Behind a motor's lower bearing, a circlip holds the rotor against 55 N of propeller pull. This part backs it up: it must stop the clip flying out at 21,400 rpm, and hold the rotor if the clip is lost, without rubbing on the bearing. Measured rearward from the clip's rear face, the 5.99 mm shaft has a flat centred at 2.75 mm, 3.6 mm long and 2.5 mm from the axis, and ends at 5.75 mm. The clip is 11 mm across and 0.7 mm thick; between it and the bearing lies a shim 8 mm across and 0.7 to 1.3 mm thick. All this turns in a 16 mm bracket hole, open to spray, and must come apart with hand tools. The motor is built 5,000 times a year.

A plain round part with one cross thread suits bar turning, so it is free-cutting 11SMnPb30, nickel plated against spray.

The bore is 6.02 mm and slides over the 5.99 mm shaft. An M3 set screw in the middle of the 5.5 mm body lands on the flat, and the flat's ends catch it if it slips. At 14 mm across, the body keeps a 4 mm screw below its surface and runs 1 mm clear in the bracket hole.

Toward the bearing, a lip 0.5 mm high surrounds a recess 11.4 mm across. It cups the clip with 0.2 mm all round, so the clip can't open far enough to leave its groove.

If the clip breaks away, the shim lands on the recess floor. Even the thinnest shim, 0.7 mm, is thicker than the lip is high, so the lip stays 0.2 mm off the bearing.

The part in FreeCAD (millimetres):

```python
"""Collar; z = 0 is its rear end, and the clip's rear face lies at z = 5.5, on the floor of the recess."""

import FreeCAD as App
import Part
from FreeCAD import Vector

LEAD_IN = 0.3
EDGE = 0.2
SHAFT_D = 6  # nominal; the shaft measures 5.99 here
COLLAR_BORE = SHAFT_D + 0.02
COLLAR_D, COLLAR_L = 14, 5.5
KEEPER_D, KEEPER_H = 11.4, 0.5  # the collar's lip cups the circlip, which can't fly out at speed
SET_D = 3

r, bore, keeper, top = COLLAR_D / 2, COLLAR_BORE / 2, KEEPER_D / 2, COLLAR_L + KEEPER_H
section = [
    (bore, LEAD_IN),
    (bore + LEAD_IN, 0),
    (r - LEAD_IN, 0),
    (r, LEAD_IN),
    (r, top - LEAD_IN),
    (r - LEAD_IN, top),
    (keeper + EDGE / 2, top),
    (keeper, top - EDGE / 2),
    (keeper, COLLAR_L),
    (bore + LEAD_IN, COLLAR_L),
    (bore, COLLAR_L - LEAD_IN),
]
points = [Vector(x, 0, z) for x, z in section]
profile = Part.Face(Part.makePolygon(points + points[:1]))
collar = profile.revolve(Vector(0, 0, 0), Vector(0, 0, 1), 360)

set_hole = Part.makeCylinder(SET_D / 2, COLLAR_D, Vector(0, 0, COLLAR_L / 2), Vector(1, 0, 0))
collar = collar.cut(set_hole)

result = collar
Part.show(result)
```
